The front of a portable speaker carries the product's name on a plate, 2,000 a year. The front has two pilot holes for 2.2 mm screws, level with each other and 147 mm apart. From the left hole, the flat face runs 26 mm further left; a bead lies 13 mm above the line of the holes, and the rounded edge of a control window begins 29 mm below it. The plate gets rubbed by rack edges and hands, and must stay legible in a dim hall.

Rubbing wears whatever stands highest, so the name belongs on a sunken field. The plate is 2 mm aluminium 5052, 164 × 20 mm, with a field 0.5 mm deep inside a rim 2 mm wide. The field is painted black and the rim left as bare metal, which takes the wear and outlines the plate in poor light. The field is 160 × 16 mm, but the screw heads sit in it, each about 4 mm across. Between them, 143 × 16 mm is left for the name. Black paint alone would leave nothing to read, so the name is pad-printed on it in white, in letters 8 mm high, which stand out in a dim hall. The ink is a two-part one, which wears better, as fingers still reach into the field. The plate is printed before it is fitted, while no screw heads stand in the pad's way.

At this volume the plate is routed from sheet, which needs no press tool. The cutter leaves 2 mm radii in the field's corners, and tumbling takes off the burrs. Two 2.5 mm holes clear the screws. They are 6 mm from the left end and 11 mm from the right. At 20 mm high, the plate stays 3 mm below the bead.

The part in FreeCAD (millimetres):

```python
"""Nameplate."""

import FreeCAD as App
import Part
from FreeCAD import Vector

PLATE_T, FIELD, PLATE_RIM = 2, 0.5, 2
NAME = (164, 20)
NAME_R = 1
NAME_HOLES = [(-76, 0), (71, 0)]


def rounded_block(size, r, z, height):
    """A block centred on the Z axis, standing on z, with rounded corners."""
    x, y = size
    block = Part.makeBox(x, y, height, Vector(-x / 2, -y / 2, z))
    upright = [e for e in block.Edges if abs(e.tangentAt(e.FirstParameter).z) > 0.99]
    return block.makeFillet(r, upright)


def rimmed_plate(size, r):
    """A plate with a sunk field inside a raised rim."""
    plate = rounded_block(size, r, 0, PLATE_T)
    field = rounded_block(
        [s - 2 * PLATE_RIM for s in size],
        max(r - PLATE_RIM, 2),
        PLATE_T - FIELD,
        FIELD,
    )
    return plate.cut(field)


# The name is pad-printed in the field, white on black paint
holes = [Part.makeCylinder(2.5 / 2, PLATE_T, Vector(x, y, 0)) for x, y in NAME_HOLES]
result = rimmed_plate(NAME, NAME_R).cut(holes)
Part.show(result)
```
